This is see-through trim for the left leg of a toy: a round badge with a bar that reaches forward over the turning front wheel. It carries nothing, but children will pull at the bar.

Take the badge's centre as the datum, and measure outboard from the toy's centre plane, in mm. The leg offers a flat round face, about 27 across, at 46.7. In its middle is a socket 5.1 across with its floor at 44.2. A 2.3 × 8 tapping screw comes through that floor from inside and reaches 50.6. A 2.6 hole lies 7 above the centre.

The wheel's centre is 35 ahead and 5.5 below. Its radius is 21, its face lies at 48.5 and its cap stands out to 49.6. Nothing may pass 60 outboard. We build 200,000 toys a year, each with one of these.

Clear and tough together point to polycarbonate, moulded.

The screw comes from inside, so the outer face stays whole. It bites into a 4.8 mm boss that fills the leg's socket and seats on its floor. One screw alone would let the bar turn when it is pulled, so a 2.4 mm peg enters the hole 7 mm above. The peg's root is trimmed flush with the bar's side; left round, it would stand up to 0.5 mm out of it, between 50.5 and 52 mm.

The badge is 24 mm across and sits on the leg's face. The bar starts at 49.9 mm, 1.4 outside the tyre's face and still outside the wheel's cap, and reaches about 30 mm forward. It ends at 53.2 mm, well inside the limit.

A solid bar and badge would be up to 6.5 mm thick and would show sink marks through the clear material. Both are hollow from behind, with about 1.4 mm left in front and a rim of about the same thickness. Were the badge hollow only behind the bar, it would stay solid on either side of it, 3.8 mm thick and up to 7 mm wide, and would show sink marks. So the hollow spreads under the whole badge, 21 mm across and up to 49.1 mm, leaving the boss, the peg and a rib 0.8 mm thick that runs fore and aft through the peg, from rim to rim and down to the leg's face. Without the rib the peg would stand free for 2.4 mm and could snap when the bar is pulled. The parting line runs along the bar's inner face.

CAD program (FreeCAD, mm):

```python
"""Left side lever. The origin lies on the toy's centre plane, 85 mm behind the badge's centre and 27 mm below it; x runs to the rear, z up, and outboard is -y."""

import math
import FreeCAD as App
import Part
from FreeCAD import Vector

PILOT = 1.9
BOSS = 4.8
SECTIONS = 12  # even steps of a lofted panel
HAUNCH_Y = 46
DISC, DISC_R = (-85, 27), 12
LEVER = [(-86, 36), (-79.5, 34), (-78.5, 22), (-84, 11.5), (-111, 11), (-116, 15.5), (-111, 20.5), (-95, 23.5)]
LEVER_Y, LEVER_SEAT = (49.9, 53.2), 44.2


def spot(axis, u, v, level):
    return Vector(*{"x": (level, u, v), "y": (u, level, v), "z": (u, v, level)}[axis])


def corners(points):
    ring = [complex(*p) for p in points]
    return list(zip(ring[-1:] + ring[:-1], ring, ring[1:] + ring[:1]))


def inset(points, by):
    """The outline with every side moved in by that much."""
    inward = 1j if sum((b.conjugate() * c).imag for _, b, c in corners(points)) > 0 else -1j
    moved = []
    for a, b, c in corners(points):
        p, q = (b - a) / abs(b - a), (c - b) / abs(c - b)
        moved.append(b + by * inward * (p + q) / (1 + (p.conjugate() * q).real))
    return [(p.real, p.imag) for p in moved]


def post(axis, centre, d, start, end, draft=0.6):
    """A round boss or core pin, d across at start and narrowing toward end."""
    high = abs(end - start)
    top = d / 2 - high * math.tan(math.radians(draft))
    return Part.makeCone(d / 2, top, high, spot(axis, *centre, start), spot(axis, 0, 0, end - start))


def pad(axis, points, start, end, draft=0.6):
    """The outline extruded along the axis, narrowing from start to end by the draft."""
    top = inset(points, abs(end - start) * math.tan(math.radians(draft)))
    wires = []
    for outline, level in ((points, start), (top, end)):
        wires.append(Part.makePolygon([spot(axis, *p, level) for p in outline + outline[:1]]))
    return Part.makeLoft(wires, True, True)


def pilot(axis, centre, mouth, end):
    """The hole for a tapping screw."""
    return post(axis, centre, PILOT, mouth, end, draft=0.55)


def mix(a, b, t):
    return (a[0] + (b[0] - a[0]) * t, [p + (q - p) * t for p, q in zip(a[1], b[1])])


def flow(axis, rows, soft=0.25):
    """A smooth body along the axis, guided by rows of (level, outline). A small soft leaves creases at the outlines' corners."""
    rows = [(level, [complex(*p) for p in points]) for level, points in rows]
    for _ in range(4):
        rows = [rows[0], *(mix(a, b, t) for a, b in zip(rows, rows[1:]) for t in (0.25, 0.75)), rows[-1]]

    run = [0]
    for a, b in zip(rows, rows[1:]):
        shift = sum(abs(q - p) for p, q in zip(a[1], b[1])) / len(a[1])
        run.append(run[-1] + math.hypot(b[0] - a[0], shift))
    even = []
    for k in range(SECTIONS):
        s = run[-1] * k / SECTIONS
        i = sum(r <= s for r in run) - 1
        even.append(mix(rows[i], rows[i + 1], (s - run[i]) / (run[i + 1] - run[i])))
    rows = even + [rows[-1]]

    wires, marks = [], [round(k * len(rows[0][1]) / 3) for k in range(4)]
    for level, ring in rows:
        ring, edges = ring + ring[:2], []
        for first, last in zip(marks, marks[1:]):
            poles = [p + (q - p) * t for p, q in zip(ring[first:last + 1], ring[first + 1:]) for t in (soft, 1 - soft)]
            poles = [(poles[0] + poles[1]) / 2, *poles[1:-1], (poles[-2] + poles[-1]) / 2]
            knots = [float(k) for k in range(len(poles) - 1)]
            mults = [3] + [1] * (len(knots) - 2) + [3]
            curve = Part.BSplineCurve()
            curve.buildFromPolesMultsKnots([spot(axis, p.real, p.imag, level) for p in poles], mults, knots, False, 2)
            edges.append(curve.toShape())
        wires.append(Part.Wire(edges))
    return Part.makeLoft(wires, True, False, False, 8)


def pillow(axis, points, start, end, edge, soft=0.25):
    """A smooth outline raised from start to end, its edge rounded over that width."""
    return flow(axis, [(start, points), (start + 0.75 * (end - start), inset(points, 0.12 * edge)), (end, inset(points, edge))], soft=soft)


def make_right_side_lever():
    """Clear trim: a disc on the haunch and a blade that reaches over the front wheel, both hollow."""
    seat, peg = HAUNCH_Y + 0.7, (DISC[0], DISC[1] + 7)
    web = [(DISC[0] + side * DISC_R, peg[1] + half) for side, half in ((-1, -0.4), (1, -0.4), (1, 0.4), (-1, 0.4))]  # holds the peg between the rims
    lever = pillow("y", LEVER, *LEVER_Y, 2, soft=0.18).fuse(post("y", DISC, 2 * DISC_R, LEVER_Y[0] + 0.6, seat))

    rim = post("y", DISC, 2 * DISC_R - 0.3, seat - 1, 60, draft=-0.6).cut(post("y", DISC, 2 * DISC_R - 3, seat - 1, 60, draft=1))
    ribs = [rim, post("y", DISC, BOSS, 40, 60, draft=-0.6)]
    ribs += [post("y", peg, 2.4, 40, 60, draft=-0.55), pad("y", web, seat - 1, 60, draft=-0.6)]
    badge_room = post("y", DISC, 2 * DISC_R - 2, seat - 1, LEVER_Y[0] + 0.6 - 1.4)  # the rim among the ribs trims it to 21 across
    room = pillow("y", inset(LEVER, 1.3), seat - 0.5, LEVER_Y[1] - 1.4, 1.4, soft=0.18).fuse(badge_room).cut(ribs)
    lever = lever.cut(room)

    lever = lever.multiFuse([
        post("y", peg, 2.4, seat - 2, seat + 0.1, draft=-0.55),
        post("y", DISC, BOSS, LEVER_SEAT, seat + 0.1, draft=-0.6),
    ])
    lever = lever.cut(pilot("y", DISC, LEVER_SEAT - 0.1, LEVER_Y[1] - 1.2))
    return lever.removeSplitter()


part = make_right_side_lever()

result = part.mirror(Vector(0, 0, 0), Vector(0, 1, 0))
Part.show(result)
```
